Each folding arm of a toy quadcopter carries two 0.8 mm motor leads in a channel that is open below, and this part shuts them in so that no child can reach them. Measured from the hinge axis, the arm is 10.5 mm wide, its walls are up to 1.8 mm thick near the hinge and 1 mm from x 9 outward, and its underside is at z 13; the opening runs from x 2.8 to the rotor's housing at x 18.9. A 7.2 mm hinge sleeve stands at x 0, a boss that can take a 1.4 mm screw at x 11, and a 3.9 mm boss of the housing at x 17.5. The arm swings over a floor at z 10.6, and the play in its hinge lets it sink 0.15 mm and droop by about 1.5°. The arm itself takes all flight and landing loads. Four go on each aircraft, 800,000 a year.

With no load but a finger's push, a flat ABS moulding 1.1 mm thick is enough. Its underside lies at z 11.9, which leaves 1.3 mm over the floor. On a plain underside, the 1.12 mm head of its screw would take all but 0.18 mm of that. Drooping over the sleeve's edge at x 3.6, the arm can hang 0.15 + (11 - 3.6) x tan 1.5° = 0.34 mm low at the screw, so the head would catch the floor by about 0.16 mm as the arm folds. It therefore sits in a recess, 3.2 mm wide and 0.4 mm deep, which leaves 0.7 mm of plate there and 0.24 mm of air under the head. The 5 mm screw still ends 0.6 mm short of the end of its hole in the boss.

The plate is 10.2 mm wide, 0.15 mm inside the arm's edge on each side, so it never stands proud. It is cut out round the hinge sleeve with 0.25 mm of room, so that the sleeve alone carries the hinge. At the other end a slot clears the housing's boss.

One screw at x 11 holds it. Two ribs, 0.8 mm high from x 9 to 15, stand 0.1 mm inside the arm's walls and keep it from turning about that screw. Everything else is flat, and the recess opens straight down, so the mould parts at the inner face and needs no slides.

CAD program (build123d, mm):

```python
"""Arm cover."""

import math
from functools import cache
from build123d import *

WALL = 1.0
DRAFT = 1.0
CORE_DRAFT = 0.7
RIB = 0.9
SMALL_HOLE = 1.7
SMALL_HEAD = 3.2  # room for the screw's head
SMALL_BOSS = 3.3
ARM_W = 10.5
ARM_Z0 = 13
ROOT_X = 2.8
ROOT_WALL_X2 = 9
KNUCKLE_D = 7.2
ARM_SCREW_X = 11
POD_END_X = 18.9
COVER_T = 1.1
HEAD_RECESS = 0.4  # keeps the screw's head off the floor as the arm folds
COVER_BOSSES = [(17.5, 0), (51.3, 0)]


def lean(height, draft=DRAFT):
    return abs(height) * math.tan(math.radians(draft))


def rectangle(x0, x1, y0, y1, *radius):
    return [(x0, y0, *radius), (x1, y0, *radius), (x1, y1, *radius), (x0, y1, *radius)]


def sides(corners, k):
    """The directions of the two sides that meet at corner k, and the angle between them."""
    last, point, following = (Vector(*corners[i % len(corners)][:2]) for i in (k - 1, k, k + 1))
    before, after = (point - last).normalized(), (following - point).normalized()
    return before, after, math.atan2(before.cross(after).Z, before.dot(after))


def mitre(corners, k, inset):
    """Where corner k lies when every side is moved in by inset."""
    before, after, turn = sides(corners, k)
    point = Vector(*corners[k][:2]) + Vector(0, 0, 1).cross(before + after).normalized() * (inset / math.cos(turn / 2))
    return point.X, point.Y


def plan(corners, z, inset=0):
    """A level sketch through anticlockwise corners, every side moved in by inset."""
    ends, edges = [], []
    for k, (_, _, *rounded) in enumerate(corners):
        before, after, turn = sides(corners, k)
        corner = Vector(*mitre(corners, k, inset), z)
        radius = max(rounded[0] - math.copysign(1, turn) * inset, 0.2) if rounded else 0
        reach, bulge = radius * math.tan(abs(turn) / 2), radius / math.cos(turn / 2) - radius
        ends.append((corner - before * reach, corner + (after - before).normalized() * bulge, corner + after * reach))
    for (start, middle, end), (following, _, _) in zip(ends, ends[1:] + ends[:1]):
        if (end - start).length > 1e-6:
            edges.append(Edge.make_three_point_arc(start, middle, end))
        if (following - end).length > 1e-6:
            edges.append(Edge.make_line(end, following))
    return Face(Wire(edges))


def stack(corners, *levels):
    """A solid through one outline at several levels (z, inset)."""
    with BuildPart() as solid:
        loft([plan(corners, z, inset) for z, inset in levels], ruled=True)
    return solid.part


def block(corners, root, tip, inset=0, draft=DRAFT):
    """An outline drawn from the height root to the height tip, narrowing by its draft."""
    return stack(corners, (root, inset), (tip, inset + lean(tip - root, draft)))


def rib(x0, x1, y0, y1, tip, root, draft=CORE_DRAFT):
    """A rib or slot of this size at the height tip, and thicker toward the height root."""
    return block(rectangle(x0, x1, y0, y1), tip, root, draft=-draft)


@cache
def make_arm_cover():
    """Closes the arm's channel from below; it takes none of the hinge's load."""
    half, inside = ARM_W / 2 - 0.15, ARM_W / 2 - WALL - 0.1
    with BuildPart() as cover:
        with BuildSketch(Plane.XY.offset(ARM_Z0)):
            Polygon((ROOT_X, -half), (POD_END_X - 0.2, -half), (POD_END_X - 0.2, half), (ROOT_X, half), align=None)
            Circle(KNUCKLE_D / 2 + 0.25, mode=Mode.SUBTRACT)
            with Locations((ARM_SCREW_X, 0)):
                Circle(SMALL_HOLE / 2, mode=Mode.SUBTRACT)
            with Locations(COVER_BOSSES[0]):
                Circle(SMALL_BOSS / 2 + 0.4, mode=Mode.SUBTRACT)
                Rectangle(ARM_W, SMALL_BOSS + 0.8, align=(Align.MIN, Align.CENTER), mode=Mode.SUBTRACT)
        extrude(amount=-COVER_T)
        # the recess for the screw's head, in the underside
        with BuildSketch(Plane.XY.offset(ARM_Z0 - COVER_T)):
            with Locations((ARM_SCREW_X, 0)):
                Circle(SMALL_HEAD / 2)
        extrude(amount=HEAD_RECESS, mode=Mode.SUBTRACT)
        for side in (1, -1):
            add(rib(ROOT_WALL_X2, 15, side * (inside - RIB / 2) - RIB / 2, side * (inside - RIB / 2) + RIB / 2, ARM_Z0 + 0.8, ARM_Z0))
    return cover.part


result = make_arm_cover()
```
